- Carries the elbow servo and a two-finger gripper on a small robot arm. 150 a year.
- Datum: elbow axis along y, x toward the gripper, z up.
- The upper arm's drum, 27 across, has its face at y = −6. Two screw heads on it circle at radius 7.2 and stand up to y = −4.4. The upper arm's shank, up to 24 wide, lies beyond y = −12.4 and leads to the shoulder's drum, 26 across, 52 from the elbow and with its face at y = −6 too. It folds under the forearm to 35° between the two.
- Elbow servo: shaft on the axis toward −y, tab face at y = 4.3.
- Gripper servo: shaft up at x = 79, y = 6.8, tab face at z = −4.9.
- Both servos: case 22.6 × 12, shaft 6 from one end, tab holes 27.6 apart.
- Gripper pivots on 2.9 mm screws: x = 79, y = −6.8, and x = 91.3, y = ±4.5. The guide-link forks straddle z = 1.55 to 5.15, the follower crank's fork at x = 79 straddles z = 1.4 to 5.15. Two screws in the crank on the gripper servo's shaft circle at radius 5.2 and reach down to z = 3.5.
- The gripper servo's lead, with its 7.8 × 2.6 plug, runs back to the elbow. The two long edges of one wide face of the plug are bevelled by 0.6.
- Load: 8 g at x = 134. The elbow carries 45 N mm static, 180 at stall.

The forearm joins two servo seats and three pivots whose relative positions matter, so it is one PLA print. It is printed with the elbow bay upward and supports under the rest. The pivot holes lie sideways in that position and are drilled to 2.95 mm afterwards to make them round.

The elbow end is a 25 mm knuckle with a bay open to the side and rear, so the servo goes in and out freely. Its inner face is at y = −5.5, half a millimetre from the drum, with a 1.4 mm recess for the circling screw heads.

A 23 mm barrel leads to the wrist. A 3.4 × 8.4 mm duct through it passes the plug with its lead. The duct's two corners on the +y side are cut by 1.4 mm, so the plug goes through with its bevelled edges to that side, and before the elbow servo is put in.

The palm is thinned to 3.3 mm where forks straddle it, which leaves 0.15 mm each side for the guide links. The gripper servo hangs below on two pads, with its shaft through the palm.

The part in CadQuery (millimetres):

```python
"""Forearm."""

import math
import cadquery as cq

SERVO_L, SERVO_W, SERVO_END = 22.6, 12, 6
SERVO_MID = SERVO_L / 2 - SERVO_END
CASE_TOP = 4.1
DOME_D, IDLER_D, IDLER_X = 11.6, 5.6, 6
TAB_SPAN, TAB_T, TAB_PITCH = 32, 2.5, 27.6
TAB_HOLES = [(SERVO_MID - TAB_PITCH / 2, 0), (SERVO_MID + TAB_PITCH / 2, 0)]
HORN_FACE = 11.9
HORN_HOLES = (5.2, 7.2, 9.2, 11.2, 13.2)
HORN_HOLE = HORN_HOLES[1]
POCKET_PLAY = 0.2
RUN_GAP = 0.3
LEAD_IN = 0.4
SMALL_PILOT = 1.6
SMALL_HEAD = 4.6
PIVOT_BORE = 2.95
SMALL_L = 8
ELBOW_D = 27
BARREL_D, KNUCKLE_D, KNUCKLE_FACE, ELBOW_TABS = 23, 25, -5.5, 4.3
KNUCKLE = [(0, KNUCKLE_D, 23.4, 6, 11), (5, 24.7, 23.3, 6.5, 11), (13, 23.6, 23, 9, 11), (24, 22.4, 22.4, 11, 11)]  # along, high, wide, corner radii
WRIST_X, WRIST_D, WRIST_FACE, WRIST_BLEND = 50, 23.6, -14.5, 6
SCOOP, SCOOP_TILT, NECK_BLEND, PALM_CORNER = [(48.4, 13.5), (52, 7.6), (62, 2.2)], 12, 6, 2.5
BAY_X, BAY_D, BAY_MOUTH, BAY_LIP = 15, 14.4, 19.4, 9.5
WAY_Y, WAY_W, WAY_H, WAY_ROOF = 7.8, 3.4, 8.4, 1.4
HEADS_R, HEADS_DEPTH = HORN_HOLE + SMALL_HEAD / 2, 1.4  # room in the knuckle for the heads of the elbow horn's screws
LAYER, EAR_T, PALM_TOP, FORK_GAP = 3.3, 3.3, 5, 0.15
MID_LOW = PALM_TOP - LAYER
STACK_LOW, STACK_TOP = MID_LOW - FORK_GAP - EAR_T, PALM_TOP + FORK_GAP + EAR_T
STACK = STACK_TOP - STACK_LOW
MODULE = 0.8
TEETH = 17
GEAR_X, GEAR_Y = 79, MODULE * TEETH / 2
GUIDE_X, GUIDE_Y = 91.3, 4.5
EYE_R = 3.7
HUB_R = 7.4
PALM_SERVO_TURN = -130
STUB_FACE = PALM_TOP + 2
PALM_TABS = STUB_FACE - HORN_FACE
PALM_EDGE = [(57.5, 4.4), (62.2, 2.5), (77, 19), (87.5, 18), (89, 13), (88.6, 10), (GUIDE_X, GUIDE_Y + EYE_R)]
PALM_FAR_EDGE = [(GUIDE_X, -GUIDE_Y - EYE_R), (85, -8.2), (82, -13), (71, -14.5), (65, -12.4), (57.5, -12.4)]
PALM_WINDOW = (-3, 9, 7.2)  # along the servo from and to, and how far to its side


def polar(r, angle):
    return cq.Vector(r * math.cos(math.radians(angle)), r * math.sin(math.radians(angle)))


def servo_outline(seat, length=SERVO_L, play=POCKET_PLAY):
    return cq.Workplane(seat).center(SERVO_MID, 0).rect(length + 2 * play, SERVO_W + 2 * play)


def dome(seat, depth, play=POCKET_PLAY):
    return (
        cq.Workplane(seat)
        .circle(DOME_D / 2 + play)
        .extrude(depth)
        .moveTo(IDLER_X, 0)
        .circle(IDLER_D / 2 + play)
        .extrude(depth)
    )


def pilot_hole(depth=SMALL_L - TAB_T + 1):
    """For the 2 mm self-tapping screws, with a lead-in."""
    bore = SMALL_PILOT / 2
    return (
        cq.Workplane("XZ")
        .polyline([(0, 0), (bore + 0.3, 0), (bore, 0.3), (bore, depth), (0, depth)])
        .close()
        .revolve(360, (0, 0, 0), (0, 1, 0))
        .val()
    )


def servo_mouth(seat):
    """A lead-in: the outline widens toward the seat."""
    return (
        servo_outline(seat, play=POCKET_PLAY + LEAD_IN)
        .workplane(offset=LEAD_IN)
        .rect(SERVO_L + 2 * POCKET_PLAY, SERVO_W + 2 * POCKET_PLAY)
        .loft(ruled=True)
    )


def rounded_drum(x, d, y0, y1, edge0, edge1):
    """A drum across the forearm."""
    return (
        cq.Workplane("XY", origin=(x, 0, 0))
        .moveTo(0, y0)
        .lineTo(d / 2 - edge0, y0)
        .threePointArc(cq.Vector(d / 2 - edge0, y0 + edge0) + polar(edge0, -45), (d / 2, y0 + edge0))
        .lineTo(d / 2, y1 - edge1)
        .threePointArc(cq.Vector(d / 2 - edge1, y1 - edge1) + polar(edge1, 45), (d / 2 - edge1, y1))
        .lineTo(0, y1)
        .close()
        .revolve(360, (0, 0, 0), (0, 1, 0))
    )


def knuckle_section(x, high, wide, far_edge, near_edge):
    return (
        cq.Sketch()
        .rect(wide, high)
        .vertices("<X")
        .fillet(far_edge)
        .reset()
        .vertices(">X")
        .fillet(near_edge)
        .reset()
        .moved(cq.Location((0, 0, x)))
    )


ELBOW_SEAT = cq.Plane(origin=(0, ELBOW_TABS, 0), xDir=(1, 0, 0), normal=(0, -1, 0))
PALM_SEAT = cq.Plane(origin=(GEAR_X, GEAR_Y, PALM_TABS), xDir=polar(1, PALM_SERVO_TURN), normal=(0, 0, 1))

r = BARREL_D / 2
forearm = (
    cq.Workplane(cq.Plane(origin=(1, 0, 0), xDir=(0, 0, -1), normal=(1, 0, 0)))
    .circle(r)
    .extrude(WRIST_X - 1)
    .union(rounded_drum(WRIST_X, WRIST_D, WRIST_FACE, r + 0.3, 2, r))
    .edges("not(%LINE or %CIRCLE)")
    .fillet(WRIST_BLEND)
)

# the knuckle round the elbow servo runs out into the barrel
across = cq.Plane.named("YZ").location
sections = [face.outerWire().moved(across) for row in KNUCKLE for face in knuckle_section(*row)]
forearm = forearm.union(cq.Workplane(obj=cq.Solid.makeLoft(sections)))
half_section = knuckle_section(*KNUCKLE[0]).push([(0, KNUCKLE_D / 2)]).rect(2 * KNUCKLE_D, KNUCKLE_D, mode="s").reset()
forearm = forearm.union(cq.Workplane("YZ").placeSketch(half_section).revolve(180, (0, 0, 0), (1, 0, 0)))

# the palm, blended into the wrist boss above and below
corners = PALM_EDGE[2:4] + PALM_FAR_EDGE[2:5]
plan = (
    cq.Workplane("XY", origin=(0, 0, -r))
    .polyline(PALM_FAR_EDGE + PALM_EDGE)
    .threePointArc(cq.Vector(GUIDE_X, GUIDE_Y) + polar(EYE_R, 45), (GUIDE_X + EYE_R, GUIDE_Y))
    .lineTo(GUIDE_X + EYE_R, -GUIDE_Y)
    .threePointArc(cq.Vector(GUIDE_X, -GUIDE_Y) + polar(EYE_R, -45), PALM_FAR_EDGE[0])
    .close()
    .extrude(2 * r)
    .edges("|Z")
    .filter(lambda e: (round(e.Center().x, 3), round(e.Center().y, 3)) in corners)
    .fillet(PALM_CORNER)
)
side = (
    cq.Workplane("XZ", origin=(0, BARREL_D, 0))
    .moveTo(WRIST_X, 0)
    .circle(r - 0.6)
    .extrude(2 * BARREL_D)
    .moveTo(WRIST_X, STACK_LOW)
    .rect(GUIDE_X, PALM_TOP - STACK_LOW, centered=False)
    .extrude(2 * BARREL_D)
    .edges("|Y")
    .edges(cq.selectors.BoxSelector((WRIST_X + r / 2, -BARREL_D, -r), (WRIST_X + r, BARREL_D, r)))
    .fillet(NECK_BLEND)
)
forearm = forearm.union(plan.intersect(side))

# the barrel's nose is scooped out on the near side
forearm = forearm.cut(
    cq.Workplane(cq.Plane(cq.Location((0, 0, PALM_TOP), (1, 0, 0), -SCOOP_TILT)))
    .workplane(offset=-WRIST_D)
    .moveTo(*SCOOP[0])
    .threePointArc(SCOOP[1], SCOOP[2])
    .lineTo(SCOOP[-1][0], BARREL_D)
    .lineTo(SCOOP[0][0], BARREL_D)
    .close()
    .extrude(2 * WRIST_D)
)

# the palm is thinned to the middle layer where the forks straddle it
forearm = forearm.cut(
    cq.Workplane("XY", origin=(0, 0, MID_LOW))
    .moveTo(GUIDE_X - EYE_R - 0.6, PALM_EDGE[-2][1] + 0.2 - 40)
    .rect(20, 40, centered=False)
    .extrude(-STACK)
    .moveTo(GEAR_X - EYE_R - 1, -GEAR_Y + EYE_R + 0.6 - 20)
    .rect(20, 20, centered=False)
    .extrude(-STACK)
)

# pads for the gripper servo's tabs
forearm = forearm.union(
    cq.Workplane(PALM_SEAT)
    .center(SERVO_MID, 0)
    .rect(TAB_SPAN + 0.6, 7)
    .extrude(STACK_LOW - PALM_TABS + 1)
    .edges("|Z")
    .fillet(1)
)
window = (
    cq.Workplane(PALM_SEAT)
    .moveTo(PALM_WINDOW[0], -PALM_WINDOW[2])
    .rect(PALM_WINDOW[1] - PALM_WINDOW[0], PALM_WINDOW[2], centered=False)
    .extrude(PALM_TOP - PALM_TABS)
    .edges("|Z")
    .fillet(1)
)
forearm = (
    forearm.cut(servo_outline(PALM_SEAT).extrude(CASE_TOP + RUN_GAP + 1))
    .cut(dome(PALM_SEAT, PALM_TOP - PALM_TABS).union(window))
    .cut(cq.Workplane("XY", origin=(GEAR_X, GEAR_Y, PALM_TOP)).circle(HUB_R - 0.4).extrude(-LAYER))
    .cut(
        cq.Workplane("XY", origin=(0, 0, PALM_TOP))
        .pushPoints([(GEAR_X, -GEAR_Y), (GUIDE_X, GUIDE_Y), (GUIDE_X, -GUIDE_Y)])
        .circle(PIVOT_BORE / 2)
        .extrude(-LAYER)
    )
)

# flats for the upper arm's drum and for the lips of the bay
clear = ELBOW_D / 2 + 0.2
forearm = forearm.cut(
    cq.Workplane("XY", origin=(0, 0, -KNUCKLE_D))
    .polyline([(-clear, KNUCKLE_FACE), (-clear, KNUCKLE_FACE - r), (clear + r, KNUCKLE_FACE - r), (clear, KNUCKLE_FACE)])
    .close()
    .extrude(2 * KNUCKLE_D)
).cut(
    cq.Workplane("XY", origin=(0, 0, -KNUCKLE_D))
    .moveTo(-clear, BAY_LIP)
    .rect(BAY_X + clear, r, centered=False)
    .extrude(2 * KNUCKLE_D)
)

# bay of the elbow servo, open to the side and the rear
rear = (
    cq.Workplane(ELBOW_SEAT)
    .moveTo(-SERVO_END - 0.8 - KNUCKLE_D, -KNUCKLE_D)
    .rect(KNUCKLE_D, 2 * KNUCKLE_D, centered=False)
    .extrude(-BARREL_D)
)
bay_cone = cq.Solid.makeCone(
    BAY_D / 2, BAY_MOUTH / 2, r + 0.5 - ELBOW_TABS, cq.Vector(BAY_X, ELBOW_TABS, 0), cq.Vector(0, 1, 0)
)
forearm = (
    forearm.cut(servo_outline(ELBOW_SEAT, TAB_SPAN).extrude(-BARREL_D).union(rear))
    .cut(bay_cone)
    .cut(servo_outline(ELBOW_SEAT).extrude(CASE_TOP + RUN_GAP))
    .cut(dome(ELBOW_SEAT, ELBOW_TABS - KNUCKLE_FACE))
    .cut(cq.Workplane("XZ", origin=(0, KNUCKLE_FACE, 0)).circle(HEADS_R).extrude(-HEADS_DEPTH))
)
for seat in (ELBOW_SEAT, PALM_SEAT):
    forearm = forearm.cut(servo_mouth(seat))
    for x, y in TAB_HOLES:
        forearm = forearm.cut(pilot_hole().moved(seat.location * cq.Location((x, y, 0))))

# way for the gripper's lead and its plug
forearm = forearm.cut(
    cq.Workplane("YZ", origin=(BAY_X, 0, 0))
    .center(WAY_Y, 0)
    .rect(WAY_W, WAY_H)
    .extrude(SCOOP[-1][0] - BAY_X - 3)
    .edges("|X and >Y")
    .chamfer(WAY_ROOF)
)

result = forearm
```
